Under the work deck of a benchtop pipetting robot lies a shallow drip trough, open at both ends; this part closes one end watertight, so that the trough holds a litre. The trough is folded from 1 mm stainless steel 304, is 252 mm wide and 12 mm high outside, has outside bend radii of 2 mm, and rests flat on the base plate, so nothing may stand below its floor. The part sees at most 11 mm depth of water-based reagent and is wiped with 70% ethanol; 300 are needed a year, two for each machine.

The load is negligible, so tightness and corrosion decide. The same 304 sheet, 1 mm thick, welds to the trough without a change of metal or thickness, and the two are passivated together afterwards.

The plate is a flat laser-cut strip of 252 x 12 mm that covers the trough's end face. Set between the sides instead, it would have to match the inside of the bends closely. Its lower edge is level with the trough's underside and its upper edge with the rim. The corners have a radius of 1 mm, smaller than the trough's 2 mm bends, so the plate covers the whole section there with a small edge to spare. The seam is welded from the inside, along the floor and up both sides: an outside bead under the floor would lift the trough off the base plate, and would leave the joint inside open to the reagent.

The model, in build123d:

```python
"""Pan end, drawn lying flat: x is the distance from the machine's front, so the plate starts at 83; y is the height above the trough's underside, z the thickness."""

from build123d import *

PAN_Y = (83, 335)
PAN_H = 12
PAN_T = 1


def rect(u0, u1, v0, v1, r=0, mode=Mode.ADD):
    with Locations(((u0 + u1) / 2, (v0 + v1) / 2)):
        RectangleRounded(abs(u1 - u0), abs(v1 - v0), r, mode=mode) if r else Rectangle(abs(u1 - u0), abs(v1 - v0), mode=mode)


def pad(x0, x1, y0, y1, z0, z1, r=0, mode=Mode.ADD, plane=Plane.XY, draft=0):
    """A rectangle with corner radius r, sketched on a plane and extruded from z0 to z1."""
    with BuildSketch(plane.offset(z0), mode=Mode.PRIVATE) as outline:
        rect(x0, x1, y0, y1, r)
    extrude(outline.sketch, z1 - z0, dir=plane.z_dir, taper=draft, mode=mode)


with BuildPart() as part:
    pad(*PAN_Y, 0, PAN_H, 0, PAN_T, 1)

result = part.part
```
